This is the small button that switches a children's tabletop robot on and off, 100,000 a year. It moves upright in an oval opening of 8.9 × 12.1 mm in the robot's crown, which narrows upward by 0.6° a side; the opening's guide starts 113.6 mm above the table, is 1.3 mm thick, and the crown's surface there is at about 118.7 mm. Below it stands a switch whose 3.5 mm plunger has its tip at 112 mm, trips at 1.6 N and travels 0.25 mm; the button must be easy to feel, must never hold the switch down by itself, and must not come out. The opening's middle lies 22.2 mm to the left of the body's upright axis, seen from the front, and 8.3 mm in front of it, where the crown slopes down and outward.

The travel is only 0.25 mm, so the heights decide whether this button works. Its foot rests on the plunger at 112 mm. The flange there is 1.2 mm thick and ends 0.4 mm under the guide, so the crown can't press the switch when the body is screwed together.

The flange is 1.1 mm wider all round than the button. That is more than the 0.25 mm gap in the opening, so the button stays captive.

The oval is 8.4 × 11.6 mm and has the opening's draft, which keeps the gap even over its height. Its domed top stands about 1 mm above the crown, and most of that is left when it is pressed.

I mould it hollow in ABS, with a 1.6 mm top. One rib across the hollow reaches down to the foot and meets the plunger.

The model, in build123d:

```python
"""Power key. Its origin is the middle of its foot, 112 mm above the table; +z is up, and -y is the robot's front."""

import math
from build123d import *

RIB = 1.3
DRAFT = 0.6  # degrees, on the button's sides, hollow and rib
KEY_Y = -8.3
KEY_Z = 112
KEY_FLANGE = 1.2
BIG_KEY, BIG_KEY_CORNER, BIG_KEY_TOP = 26.2, 10, (124.5, 72)  # top: height on the body's axis, radius
SMALL_KEY, SMALL_KEY_X, SMALL_KEY_TOP = (8.4, 11.6), 22.2, (123.4, 80)
KEY_XS = [-SMALL_KEY_X, 0, SMALL_KEY_X]


def lean(height, angle=DRAFT):
    return abs(height) * math.tan(math.radians(angle))


def slab(centre, size, root, tip, angle=0, mode=Mode.ADD, draft=DRAFT, plane=Plane.XY):
    """A rib or a cored pocket, of that size at the tip and wider by its draft toward the root."""
    grow = 2 * lean(tip - root, draft)
    ends = [plane * Pos(*centre, z) * Rot(Z=angle) * Face.make_rect(size[0] + g, size[1] + g) for z, g in ((root, grow), (tip, 0))]
    loft(ends, ruled=True, mode=mode)


def key_outline(x, grow=0):
    with BuildSketch() as outline:
        if x:
            Ellipse(SMALL_KEY[0] / 2 + grow, SMALL_KEY[1] / 2 + grow)
        else:
            RectangleRounded(BIG_KEY + 2 * grow, BIG_KEY + 2 * grow, BIG_KEY_CORNER + grow)
    return outline.sketch


def key_prism(x, grow, root, tip, place=(0, 0)):
    """A key's outline, grown by grow at the root and drafted toward the tip."""
    return Solid.make_loft([(Pos(*place, z) * key_outline(x, g)).wire() for z, g in ((root, grow), (tip, grow - lean(tip - root)))], ruled=True)


x = KEY_XS[0]

height, curve = SMALL_KEY_TOP if x else BIG_KEY_TOP
centre = Plane((-x, -KEY_Y, height - curve - KEY_Z), z_dir=(0, 1, 0))
wall, tall = RIB if x else 1.6, height - KEY_Z + 1
with BuildPart() as hollow:
    add(key_prism(x, -wall - 0.1, 0, tall))
    with Locations(centre):
        Sphere(curve - 1.6, mode=Mode.INTERSECT)
    for angle in (0,) if x else (0, 90):
        slab((0, 0), (BIG_KEY, RIB), tall, 0, angle, Mode.SUBTRACT)
with BuildPart() as part:
    add(key_prism(x, 0, 0, tall))
    with Locations(centre):
        Sphere(curve, mode=Mode.INTERSECT)
    fillet(part.faces().sort_by(Axis.Z)[-1].edges(), 0.7)
    extrude(key_outline(x, 1.1), KEY_FLANGE)
    add(hollow.part, mode=Mode.SUBTRACT)

result = part.part
```
